- Drives the front leg axle of a walking clockwork toy and keeps that axle from sliding sideways.
- z runs along the axle from the frame's middle. The inner faces of the side walls are at ±7.2 mm; leave 0.15 mm of float at each.
- Axle: 2.0 mm steel, knurled to 2.06 mm.
- The driving idler has 14 teeth of module 0.6, 20° pressure angle and profile shift 0.15. It lies 7.23 mm away, at z = 3.35 to 7.05. The axle must turn 14/9 times as fast.
- The frame's front wall is 4.0 mm from the axis.
- Torque up to 34 N mm when the legs are held; 270 rpm; greased.
- Quantity: 50,000 a year.

The ratio gives 9 teeth. A profile shift of 0.4 fits the centre distance and thickens the roots, which are otherwise thin at so low a count. The tips are 6.9 mm across and pass the front wall by 0.5 mm.

The teeth run from z = 2.9 to 7.05, so they cover the whole idler. At 34 N mm they carry 34 / 2.7 = 12.6 N.

A 4 mm sleeve continues to the other wall. With it, one moulding sets the float at both ends, and no spacers are needed. The material is acetal, which runs well against walls and gears with little grease.

The bore is 1.97 mm, so the knurl bites, over about 10 mm of length. Beyond that it opens with the draft. The gate sits in a pocket 0.5 mm deep in the sleeve's end, so its stub can't rub on the wall.

CAD program (CadQuery, mm):

```python
"""Front pinion. Its sleeve spans the frame and sets the axle's end float."""

import math
import cadquery as cq

INSIDE = 7.2  # middle of the frame to the inside of a wall
GRIP = 0.03  # moulded hubs on steel, besides the knurl
FLOAT = 0.15  # end float on each side
REACH = INSIDE - FLOAT
LEAD = 0.2  # lead-in of bores and shaft ends
DRAFT = 0.6
GATE_SINK = 0.5
GATE_POCKET = 1.2
PINION_GATE = 1.5
PRESSURE_ANGLE, BACKLASH = 20, 0.1
ADDENDUM, DEDENDUM = 1.15, 1.4  # in modules: long teeth stay in mesh when the shafts take up their play
AXLE_PINION = (0.6, 9, 0.4)  # its tips pass the front wall by 0.5
AXLE_SLEEVE_D = 4


def polar(r, angle):
    return (r * math.cos(math.radians(angle)), r * math.sin(math.radians(angle)))


MAIN_Z = 2.9
AXLE_D = 2


def tip_radius(gear):
    module, teeth, shift = gear
    return module * (teeth / 2 + ADDENDUM + shift / 4)


def toothed(gear, z):
    """The outline of an involute gear at level z, with a tooth on +X."""
    module, teeth, shift = gear
    pressure = math.radians(PRESSURE_ANGLE)
    base, root, tip = module * teeth / 2 * math.cos(pressure), module * (teeth / 2 - DEDENDUM + shift), tip_radius(gear)

    def half(r):
        roll = math.acos(min(1, base / r))
        at_pitch = (math.pi / 2 + 2 * shift * math.tan(pressure) - BACKLASH / 2 / module) / teeth
        return math.degrees(at_pitch + math.tan(pressure) - pressure - math.tan(roll) + roll)

    start = base if base > root + 0.1 else root
    middle_r = (start + tip) / 2
    outline = cq.Workplane("XY", origin=(0, 0, z)).moveTo(*polar(root, -half(root)))
    for k in range(teeth):
        middle = 360 * k / teeth
        if start > root:
            outline = outline.lineTo(*polar(start, middle - half(root)))
        outline = (
            outline.threePointArc(polar(middle_r, middle - half(middle_r)), polar(tip, middle - half(tip)))
            .lineTo(*polar(tip, middle + half(tip)))
            .threePointArc(polar(middle_r, middle + half(middle_r)), polar(start, middle + half(start)))
        )
        if start > root:
            outline = outline.lineTo(*polar(root, middle + half(root)))
        if k < teeth - 1:
            outline = outline.lineTo(*polar(root, middle + 360 / teeth - half(root)))
    return outline.close()


def turned(*points):
    """A closed outline of (radius, z), revolved about Z."""
    return cq.Workplane("XZ").polyline(points).close().revolve(360, (0, 0, 0), (0, 1, 0))


def taper(length):
    return abs(length) * math.tan(math.radians(DRAFT))


def sleeve(d, root, end):
    """A drafted sleeve that stands on level root."""
    return turned((0, root), (d / 2 + taper(end - root), root), (d / 2, end), (0, end))


def pin_bore(d, low, high, seat):
    """A bore that grips a pin over the seat (from, to) and opens toward both ends."""
    r = (d - GRIP) / 2
    r_low, r_high = r + taper(seat[0] - low), r + taper(high - seat[1])
    wall = [(r_low + LEAD, low), (r_low, low + LEAD), *[(r, z) for z in seat if low + LEAD < z < high - LEAD], (r_high, high - LEAD), (r_high + LEAD, high)]
    return turned((0, low), *wall, (0, high))


def gate_pocket(at, up, d=GATE_POCKET):
    """The pocket of a pin gate, in a face that looks up (1) or down (-1)."""
    return cq.Workplane(obj=cq.Solid.makeCone(d / 2, d / 2 - GATE_SINK / 10, GATE_SINK, cq.Vector(*at), cq.Vector(0, 0, -up)))


result = (
    toothed(AXLE_PINION, MAIN_Z)
    .extrude(REACH - MAIN_Z)
    .union(sleeve(AXLE_SLEEVE_D, MAIN_Z, -REACH))
    .cut(pin_bore(AXLE_D, -REACH, REACH, (-REACH / 2, REACH)))
    .cut(gate_pocket((PINION_GATE, 0, -REACH), -1))
)
```
